Between a breaker's contacts and its splitter stack the arc burns close to two polyamide walls, which must not melt or char. Each wall needs a lining, so 4,000,000 are required a year, preferably one shape for both sides. The datum is the upper rear corner of the stack's fibre cheek, which runs 18.8 mm forward from there and protects the wall below. The arc's upper boundary is a steel runner. It rises 0.8 mm behind the datum to 9.2 mm above it, then slopes forward to a point 14.9 mm in front and 17.2 mm above. Case ribs limit the lining to 20.1 mm in front of the datum and 18.0 mm above it. Between wall and live metal there is 1.1 mm on one side and 1.25 mm on the other. The stack's steel plates reach 2.75 mm above the datum and stand 1.1 mm from both walls. A shallow frame on each wall surrounds the lining, which carries no load but the gas pressure.

Polyamide melts at about 220 °C, so I line the walls with ceramic. Steatite insulates, stands the arc and is cheap to press dry and fire in millions.

I keep it a flat tile without holes or steps. One shape then fits both walls, and an even thickness presses and shrinks evenly. At 0.8 mm thick it leaves 0.3 mm to the live metal on the tighter side, and to the stack's plates on both. A tile as fired needs that room: it can come out about 0.1 mm too thick and bow by another 0.1 mm, which still leaves 0.1 mm at worst. A 1 mm tile would then need 1.2 mm where there is 1.1 mm.

The tile is 18.8 mm long, the same as the fibre cheek, and 16.2 mm high. Its lower edge lies 1.3 mm above the cheek. The upper rear corner is cut off at a slant that follows the runner and lies about 2 mm beyond its middle line, so the wall is covered wherever the arc runs along that slope. Ceramic further back would protect nothing.

All corners are rounded to 1 mm, since sharp ones chip in the press and in handling. The tile is used as fired, without grinding, so its frame needs some play.

The part in build123d (millimetres):

```python
"""Arc shield.

Drawn with x to the rear and y up; the datum, the cheek's upper rear corner, lies at (-3.5, -8.2).
"""

from build123d import *

SHIELD, SHIELD_T = [(-22.3, -6.9, 1), (-3.5, -6.9, 1), (-3.5, 3.5, 1), (-14.5, 9.3, 1), (-22.3, 9.3, 1)], 0.8


def figure(*points, radius=0):
    """A polygon; a third number, or radius, rounds a corner."""
    with BuildSketch() as sketch:
        Polygon(*[point[:2] for point in points])
        for x, y, *own in points:
            if rounding := own[0] if own else radius:
                fillet(sketch.vertices().sort_by_distance((x, y, 0))[0], rounding)
    return sketch.sketch


with BuildPart() as part:
    with BuildSketch():
        add(figure(*SHIELD))
    extrude(amount=SHIELD_T)

result = part.part
```
